- Holds a small wheel at the middle of a mower deck's front edge, so that the deck climbs ridges instead of shaving them.
- Heights above ground, with the deck at its middle setting:
  - deck lip: flat upright face, 84 to 166 mm;
  - wheel: 75 mm diameter, 44 mm wide at the hub, bore 12 mm; its lowest point must be at 74 mm, level with the deck's runners;
  - two 20 mm square bars, 84 to 104 mm high on the lip's face, come up to the holder from left and right and are joined to it.
- The wheel must stay free when its axle is tightened.
- Load: 1,230 N upward, the whole deck's weight.
- Grass, mud, stones.
- 150 a year.

Two cheeks and a back are one channel, so I fold it from 4 mm S235. The back is welded flat to the lip. The inside is 46 mm wide, 1 mm more than the hub on each side.

The axle sits 48 mm ahead of the lip and 111.5 mm up. That puts the tread at 74 mm and leaves 6.5 mm between wheel and back. The channel is 64 mm high. Each cheek takes 615 N × 44 mm = 27 N m at its root, only 10 MPa.

The two holes differ on purpose: 12.3 mm in one cheek, 10.5 mm in the other. A shouldered screw passes the first and seats against the inside of the second. Tightening should clamp one cheek and never squeeze the wheel, and that takes both a close hole and a light hand. The usual 11 mm hole would leave the 12 mm shoulder a ring only 0.5 mm wide, 18 mm², to seat on. An M10 thread tightened as usual pulls some 25 kN, or 1,400 MPa on that ring, and S235 yields at 235; the shoulder would sink in, and the screw's head could draw the cheeks onto the wheel. The 10.5 mm hole leaves 26.5 mm², where 25 kN would still be 940 MPa. So the screw takes a self-locking nut, tightened to only 10 N m beyond the nut's own drag: about 5 kN on 26.5 mm², 189 MPa.

The upper front corners are cut off at a slant, down to 10 mm above the axle.

The model, in CadQuery:

```python
"""Scalp fork. x from the deck's middle, y forward with the lip's face at 1050, z up from the ground. Welded on the front lip. The wheel's shoulder screw passes one cheek, and seats on the other."""

import cadquery as cq

SCALP_SEAT = 10.5  # clearance hole for M10, ISO 273 fine: the screw's shoulder seats round it
BEND_R = {2: 2, 3: 4, 4: 5}  # inside bend radius for each thickness
DECK_Y = (240, 1050)
SKIRT_LOW = 78
SKID_T = 4
SCALP_D = 75
SCALP_REACH = 48
SCALP_PIN = 12
FORK_T = 4
FORK_GAP = 46
FORK_Z = (96, 160)


def block(width, y, radius):
    """A block from y to the nose, with its two upright edges at y rounded."""
    return (
        cq.Workplane("XY", origin=(0, y, FORK_Z[0]))
        .box(width, nose - y, FORK_Z[1] - FORK_Z[0], centered=(True, False, False))
        .edges("|Z and <Y")
        .fillet(radius)
    )


SCALP_AT = (DECK_Y[1] + SCALP_REACH, SKIRT_LOW - SKID_T + SCALP_D / 2)

half, nose = FORK_GAP / 2 + FORK_T, SCALP_AT[0] + 16
fork = block(2 * half, DECK_Y[1], BEND_R[FORK_T] + FORK_T).cut(
    block(FORK_GAP, DECK_Y[1] + FORK_T, BEND_R[FORK_T])
)
corner = (
    cq.Workplane("YZ")
    .polyline([(nose, SCALP_AT[1] + 10), (nose, FORK_Z[1]), (DECK_Y[1] + 22, FORK_Z[1])])
    .close()
    .extrude(half, both=True)
)
pin_hole = cq.Workplane("YZ").center(*SCALP_AT).circle((SCALP_PIN + 0.3) / 2).extrude(half)
seat_hole = cq.Workplane("YZ").center(*SCALP_AT).circle(SCALP_SEAT / 2).extrude(-half)

result = fork.cut(corner).cut(pin_hole).cut(seat_hole)
```
